The last gear stage of a conveyor roller's drive ends in this carrier, which collects the force of three planets and hands it to the output shaft at about 136 rpm, in either direction. Measured from its planet-side face, three 4 mm dowel pins on a 9 mm radius stand out 7.25 mm toward the motor, and the steel shaft's hexagon, 7.95 mm across flats, reaches 5 mm in from the other side, up to a 12 mm collar. A jam brings up to 1,250 N mm, shaft and carrier must not work loose under reversing, the surrounding cover leaves 36 mm of diameter and 6 mm of depth, and 20,000 are required a year.

At 1,250 N mm each pin pushes with 1,250 / (3 × 9) = 46 N, and the same torque has to leave through the middle. A hexagon carries it by shape, so the joint doesn't depend on friction.

The part is a plain disc with straight-through openings, which can be pressed and sintered in steel with little left to machine. The hexagon is then sized with a broach to 7.93 mm, 0.02 mm tight on the shaft, so it can't rattle when the drive reverses. Its corners are rounded. The pin holes are honed to 4 mm for a light press.

The disc is 5 mm thick, the full length of the shaft's hexagon, so the shaft's collar seats against it and 1 mm remains to the bottom of the cover. The pins get nearly the same length of grip.

At 27 mm diameter there is 2.5 mm of metal outside each pin hole, and about as much between the holes and the hexagon's corners.

The part in FreeCAD (millimetres):

```python
"""Output carrier."""

import math

import FreeCAD as App
import Part
from FreeCAD import Vector

LIGHT_PRESS = 0.02
SLIP = 0.05
HEX_ROUND = 0.5
MODULE = 0.6
SUN_TEETH = 12
PLANET_TEETH = 18
PLANETS = 3
PIN_D, CARRIER_D, CARRIER_T = 4, 27, 5
DRIVE_AF = 8
ORBIT = MODULE * (SUN_TEETH + PLANET_TEETH) / 2
CARRIER_AF, CARRIER_ROUND = DRIVE_AF - SLIP - LIGHT_PRESS, HEX_ROUND - LIGHT_PRESS / 2


def hexagon(across, height, corner=HEX_ROUND):
    radius = across / 2 / math.cos(math.radians(30))
    points = [
        Vector(radius * math.cos(math.radians(60 * i)), radius * math.sin(math.radians(60 * i)), 0)
        for i in range(6)
    ]
    outline = Part.makePolygon(points + [points[0]])
    prism = Part.Face(outline).extrude(Vector(0, 0, height))
    uprights = [e for e in prism.Edges if e.BoundBox.ZLength > height / 2]
    return prism.makeFillet(corner, uprights)


def carrier_disc(holes):
    disc = Part.makeCylinder(CARRIER_D / 2, CARRIER_T)
    for i in range(PLANETS):
        angle = 2 * math.pi * i / PLANETS
        centre = Vector(ORBIT * math.cos(angle), ORBIT * math.sin(angle), 0)
        disc = disc.cut(Part.makeCylinder(holes / 2, CARRIER_T, centre))
    return disc


holes = PIN_D
across = CARRIER_AF

carrier = carrier_disc(holes).cut(hexagon(across, CARRIER_T, CARRIER_ROUND))

result = carrier
Part.show(result)
```
